This part carries a robot's torso and batteries, 75 kg, on three rubber mounts. 100 a year.

Datum: x across, y rearward, z = 0 on the mounts.
- Mounts: M8 at (0, -330), (±180, 165).
- Above, M6: frame (±115, -30.5), (±115, 65.5).
- Below, M6: tray x ±161, y -115, -85, 10, 45; posts (±116, -161.5), (±62, 36.5).
- M4: charger (0, -75), (0, 91); converter (±88, -140); stops (±70, -62.5); earth (0, 205).
- Cable grommets, 70 mm: (±60, -235), (0, 140).
- Skirt outline: R99 about the mounts, R800 flanks, R1,200 rear. Eight M4 screws, all at z = 31 and placed 108, 385, 650 and 852 mm round from the nose on each side, meet faces 4.6 mm inside it.
- Sensor rail: six M4, 56 mm inside the skirt, at 148, 560 and 930 mm, measured 9.7 mm inside it.
- Sag about 1 mm at most, or skirt screws miss.

Sag sets the thickness. Taken as a strip 360 mm wide over the 495 mm from nose to rear mounts, with 736 N spread along it, 6 mm steel sags about 0.9 mm; 4 mm would sag 2.9 mm. S235 is stiff enough and bends well.

At 6 mm the plate also takes M4 threads directly, so the charger, converter, stops and sensor rail need no nuts. Only the frame's four M6 points are cut for pressed-in nuts.

The skirt's screws need upright faces. Eight tabs, 20 mm wide, are bent up from the same plate round an 8 mm inside radius and tapped M4. The plate's edge stops 6 mm short of each bend, so no relief notches are needed.

All holes are laser-cut in one pass, which keeps tray, frame and mounts in line. Zinc plating protects the plate.

CAD program (build123d, mm):

```python
"""Main deck. Here z = 0 is the floor; the brief's z = 0, on the mounts, lies at z = 274."""

import math
from functools import cache
from build123d import *

NOSE_Y = -330
REAR_X = 180
REAR_Y = 165
BASE_PLAN = ((0, NOSE_Y, 99), (REAR_X, REAR_Y, 99), (None, 800, 1200))  # face of the lower skirt
WALL = 3
SKIRT_Z1 = 317
SKIRT_LEAN = 14
SKIRT_WINDOW_Z = 356
TAB_T = 1.5
TAB_W = 20
SKIRT_TABS, SKIRT_SCREW_Z = (108, 385, 650, 852), 305
DRIVES = {"nose": (0, NOSE_Y, 0), "right": (REAR_X, REAR_Y, 120), "left": (-REAR_X, REAR_Y, -120)}  # rear angles
BRIDGE_Z = 249
BUFFER_H = 25
BOND_AT = (0, 205)  # the lead that joins the sprung deck to the base plate and its chain
SHEET = 2
DECK_Z = BRIDGE_Z + BUFFER_H
MAIN_DECK_T, MAIN_DECK_BEND = 6, 8  # it carries torso and batteries between the three buffers
DECK_TOP = DECK_Z + MAIN_DECK_T
DECK_TAB_OUT = -WALL - 0.1 - TAB_T
DECK_WAYS, DECK_WAY = [(-60, -235), (60, -235), (0, 140)], 70  # cable holes
TRAY_Y = (-195, 70)
TRAY_MID = sum(TRAY_Y) / 2
TRAY_SCREWS = [(x, y) for x in (-161, 161) for y in (-115, -85, 10, 45)]
BATTERY = (280, 184, 97)
BATTERY_PLAY = 1
BATTERY_POST_D = 12
BATTERY_POST_X = {-1: 116, 1: 62}
BATTERY_STOP_X = 70
UPRIGHT_Y = (-70, 105)
UPRIGHT_SCREW = (115, 48)
UPRIGHT_MID = sum(UPRIGHT_Y) / 2
RAIL_EDGES = (-47, -65)
RAIL_SCREWS = (148, 560, 930)
CHARGER, CHARGER_AT, CONVERTER, CONVERTER_AT = (150, 110, 70), (0, 8), (160, 90, 40), (0, -140)
UNIT_EAR = 8
CLEAR = {3: 3.4, 4: 4.5, 5: 5.5, 6: 6.6, 8: 9}
CLINCH_HOLE = {3: 4.2, 4: 5.4, 6: 8.7}


def sin(degrees):
    return math.sin(math.radians(degrees))


def cos(degrees):
    return math.cos(math.radians(degrees))


def tan(degrees):
    return math.tan(math.radians(degrees))


def ring(radius, count, start=0, x=0, y=0):
    return [(x + radius * cos(start + 360 * k / count), y + radius * sin(start + 360 * k / count)) for k in range(count)]


def both(points):
    """The points and their mirror images across x = 0."""
    return [(side * x, y) for x, y in points for side in (1, -1)]


@cache
def plan_arcs(plan):
    """The tangent arcs of a plan, anticlockwise from the front: centre, radius, first and last normal angle."""
    front, rear, (front_bow, flank, rear_bow) = plan
    left = lambda c: (-c[0], c[1], c[2])
    circles, bows = [front, rear, left(rear), left(front)], [flank, rear_bow, flank, front_bow]
    if not front_bow:
        circles, bows = circles[:3], bows[:3]
    chain = []
    for a, b, bow in zip(circles, circles[1:] + circles[:1], bows):
        span = Vector(b[:2]) - Vector(a[:2])
        along = ((bow - a[2]) ** 2 - (bow - b[2]) ** 2 + span.length**2) / (2 * span.length)
        way = span.normalized()
        chain += [(Vector(a[:2]), a[2]), (Vector(a[:2]) + way * along + Vector(-way.Y, way.X) * math.sqrt((bow - a[2]) ** 2 - along**2), bow)]
    chain = chain[-1:] + chain[:-1] if front_bow else chain
    normals = [(c - d) * (1 if r < s else -1) for (c, r), (d, s) in zip(chain, chain[1:] + chain[:1])]
    ends = [(math.degrees(math.atan2(n.Y, n.X)) + 90) % 360 - 90 for n in normals]
    return [(c, r, a, b) for (c, r), a, b in zip(chain, [ends[-1] - 360] + ends, ends)]


def outline(plan, grow=0, z=0):
    """The plan as a face at height z, grown outward all round."""
    arcs = [Edge.make_circle(r + grow, Plane((c.X, c.Y, z)), a, b) for c, r, a, b in plan_arcs(plan)]
    return Face(Wire(arcs))


def station(plan, run, grow=0, z=0, measured=None):
    """A frame on the plan, run mm from the front (negative: to the left): x along the wall, y up, z outward."""
    rest, measured = abs(run), grow if measured is None else measured
    for c, r, a, b in plan_arcs(plan):
        a = max(a, -90)
        angle = a + math.degrees(rest / (r + measured))
        if angle <= b:
            side = math.copysign(1, run)
            out = Vector(side * cos(angle), sin(angle))
            return Plane(Vector(side * c.X, c.Y, z) + out * (r + grow), (-out.Y, out.X, 0), out)
        rest -= math.radians(b - a) * (r + measured)


def heading_of(frame):
    return math.degrees(math.atan2(frame.z_dir.Y, frame.z_dir.X))


def spot(frame):
    return frame.origin.X, frame.origin.Y


UP, DOWN, LEFT, RIGHT, FRONT, BACK = (Vector(v) for v in ((0, 0, 1), (0, 0, -1), (-1, 0, 0), (1, 0, 0), (0, -1, 0), (0, 1, 0)))
STANDING = (Align.CENTER, Align.CENTER, Align.MIN)


def level(points, z):
    return [(x, y, z) for x, y in points]


def moved(points, by):
    return [(x + by[0], y + by[1]) for x, y in points]


def corners(x, y):
    return both([(x, y), (x, -y)])


def facing(point, way):
    """A place at the point whose z runs that way."""
    return Plane(point, z_dir=way).location


def block(x, y, z, mode=Mode.ADD):
    """A box between limits; a single number stands for that much to each side."""
    spans = [sorted(v) if isinstance(v, tuple) else (-v, v) for v in (x, y, z)]
    with Locations(tuple(sum(span) / 2 for span in spans)):
        Box(*(high - low for low, high in spans), mode=mode)


def boss(points, way, d, height, mode=Mode.ADD):
    with Locations(*[facing(point, way) for point in points]):
        Cylinder(d / 2, height, align=STANDING, mode=mode)


def drill(points, way, d, depth, sink=0):
    """Holes in a face that looks that way, with a 90 degree countersink of diameter sink."""
    boss(points, -way, d, depth, Mode.SUBTRACT)
    if sink:
        with Locations(*[facing(Vector(point) + way * 0.5, -way) for point in points]):
            Cone(sink / 2 + 0.5, d / 2 - 0.2, (sink - d) / 2 + 0.7, align=STANDING, mode=Mode.SUBTRACT)


def fold(base, at, heading, width, angle, length, t=SHEET, radius=None):
    """Bends a flange on to a sheet that lies on the plane base, from the point at toward heading; a positive angle folds up.
    Gives the flange's own plane, with y outward from the end of the bend."""
    radius = radius or t
    root = base.location * Pos(*at) * Rot(0, 0, heading - 90)
    pivot = radius + t if angle > 0 else -radius
    with BuildSketch(Plane(root * Pos(0, 0, t / 2) * Rot(90, 0, 0))) as section:
        Rectangle(width, t)
    revolve(section.sketch, Axis((root * Pos(0, 0, pivot)).position, Plane(root).x_dir * angle), abs(angle))
    leg = Plane(root * Pos(0, 0, pivot) * Rot(angle, 0, 0) * Pos(0, 0, -pivot))
    with Locations(leg):
        Box(width, length, t, align=(Align.CENTER, Align.MIN, Align.MIN))
    return leg


def skirt_grow(z):
    return -(z - SKIRT_Z1) * tan(SKIRT_LEAN)


SKIRT_FIXINGS = [station(BASE_PLAN, side * run, 0, SKIRT_SCREW_Z) for run in SKIRT_TABS for side in (1, -1)]
UPRIGHT_SCREWS = moved(corners(*UPRIGHT_SCREW), (0, UPRIGHT_MID))
BATTERY_POSTS = both([(x, TRAY_MID + side * ((BATTERY[1] + BATTERY_POST_D) / 2 + BATTERY_PLAY)) for side, x in BATTERY_POST_X.items()])
BATTERY_STOPS = both([(BATTERY_STOP_X, TRAY_MID)])
RAIL_FIXINGS = [spot(station(BASE_PLAN, side * run, sum(RAIL_EDGES) / 2, 0, skirt_grow(SKIRT_WINDOW_Z))) for run in RAIL_SCREWS for side in (1, -1)]


def ears(size, at, turn=0):
    """The two screw holes of a bought unit."""
    return ring(size[0] / 2 + UNIT_EAR, 2, turn, *at)


thick, edge = MAIN_DECK_T, DECK_TAB_OUT - MAIN_DECK_T - MAIN_DECK_BEND
with BuildPart() as deck:
    extrude(outline(BASE_PLAN, edge - thick, DECK_Z), thick, dir=UP)
    for fixing in SKIRT_FIXINGS:
        root = spot(fixing.offset(edge))
        with Locations(Pos(*root) * Rot(0, 0, heading_of(fixing))):
            block((-2 * thick, 0), TAB_W / 2, (DECK_Z, DECK_TOP))
        fold(Plane.XY.offset(DECK_Z), root, heading_of(fixing), TAB_W, 90, SKIRT_SCREW_Z + 8 - DECK_TOP - MAIN_DECK_BEND, thick, MAIN_DECK_BEND)
        drill([fixing.origin], fixing.z_dir, 4, -edge)
    drill(level(DECK_WAYS, DECK_TOP), UP, DECK_WAY, thick)
    drill([(x, y, DECK_TOP) for x, y, _ in DRIVES.values()], UP, CLEAR[8], thick)
    drill(level(TRAY_SCREWS + BATTERY_POSTS, DECK_TOP), UP, CLEAR[6], thick)
    drill(level(UPRIGHT_SCREWS, DECK_TOP), UP, CLINCH_HOLE[6], thick)
    drill(level([BOND_AT] + BATTERY_STOPS + RAIL_FIXINGS + ears(CHARGER, CHARGER_AT, 90) + ears(CONVERTER, CONVERTER_AT), DECK_TOP), UP, 4, thick)

result = deck.part
```
